If one bay of a floating drone's hollow ring leaks, this wall keeps the water out of the next air chamber. It is the upper half of a partition; the lower half is already in place, with the cables lying on it. In the cross-section, x is the radius from the ring's centre and y the height above the seam, mm.

- Hull's inner face: ellipse, half axes 73.8 x 63.8, centred at (300, 0).
- Seam lips: up to height 6 they narrow the space to 72.15 either side of x = 300.
- Cables at seam height: power bundle up to 12 thick at x = 240.3, signals up to 3.6 at x = 255.6; both are potted.
- The chamber must breathe through a bought 14 mm membrane patch, stuck on near the top.
- Load: water up to 130 deep on one side.
- Watertight all round its edge.
- 8,000 a year, as light as possible.

The load is tiny: 130 mm of water is 1.3 kPa, and on 7,400 mm² that makes under 10 N. Closed-cell PVC foam sheet carries it at very little weight, takes up no water and even adds some lift. At 6 mm thick it stands upright by itself and gives the sealant an edge to hold.

The shape is flat with no detail in depth, so a steel-rule die cuts outline and holes in one stroke.

The outline stays 0.15 mm inside the hull and is notched at both lower corners to clear the lips. Half-round notches in the bottom edge close over the cables, 12.4 mm for power and 6 mm for signals, so no plug has to be threaded through. About 6 mm of foam stays between them. A 6 mm hole at height 45 lets the chamber breathe, well above the water that a leak would bring in first; the patch has a 4 mm rim to stick on.

The part in build123d (millimetres):

```python
"""Upper bulkhead."""

import math
from build123d import *

ROTOR_XY = 300
ROTOR_R = ROTOR_XY * math.sqrt(2)
RING_R, RING_W, RING_H = 300, 75, 65  # centre line; half width and half height of the section
BORE_R = 157.5
WALL = 1.2
BORE_WALL = 2
DRAFT = math.tan(math.radians(0.6))
GLUE = 0.1  # bond line
LAP_H = 6
LAP_T = 1
LAP_PLAY = 0.3
EYE_Z = -60
EYE_PAD = (36, 28)
ROOT_WALL = 2.6
BULKHEAD_T, BULKHEAD_PLAY, BULKHEAD_CORNER = 6, 0.15, 1.2
POWER_WAY, SIGNAL_WAY = (240.3, 12.4), (255.6, 6)  # radius and bore of the two cable holes
BREATHER_AT = (RING_R, 45)
BREATHER_HOLE = 6
LIP_BACK = LAP_PLAY + LAP_T + 0.35  # how far a lip stands inside its wall
way = 1
neck = False

inset, lip = WALL + BULKHEAD_PLAY, RING_W - WALL - LIP_BACK - BULKHEAD_PLAY
with BuildPart() as wall:
    with BuildSketch() as outline:
        with Locations((RING_R, 0)):
            Ellipse(RING_W - inset, RING_H - inset)
        with Locations((RING_R, LAP_H + LAP_PLAY)), GridLocations(2 * lip + 10, 0, 2, 1):
            Rectangle(10, 40, align=(Align.CENTER, Align.MAX), mode=Mode.SUBTRACT)
        split(bisect_by=Plane.XZ, keep=Keep.BOTTOM if way > 0 else Keep.TOP)
        if neck:
            duct = ROTOR_R - BORE_R - BORE_WALL - GLUE
            Polygon((duct, 0), (duct - 70 * DRAFT, -70), (ROTOR_R, -70), (ROTOR_R, 70), (duct - 70 * DRAFT, 70), align=None, mode=Mode.SUBTRACT)
            with BuildSketch(mode=Mode.SUBTRACT):  # not cut in this part, as neck is False: room for a thicker hull wall
                with Locations((RING_R, EYE_Z + EYE_PAD[1] + BULKHEAD_PLAY)):
                    Rectangle(2 * RING_W, RING_H, align=(Align.CENTER, Align.MAX))
                with Locations((RING_R, 0)):
                    Ellipse(RING_W - ROOT_WALL - BULKHEAD_PLAY, RING_H - ROOT_WALL - BULKHEAD_PLAY, mode=Mode.SUBTRACT)
            fillet(outline.vertices().sort_by(lambda v: way * v.Y)[-1], BULKHEAD_CORNER)
        for radius, bore in (POWER_WAY, SIGNAL_WAY):
            with Locations((radius, 0)):
                Circle(bore / 2, mode=Mode.SUBTRACT)
        if way > 0 and not neck:
            with Locations(BREATHER_AT):
                Circle(BREATHER_HOLE / 2, mode=Mode.SUBTRACT)
    extrude(amount=BULKHEAD_T)

result = wall.part
```
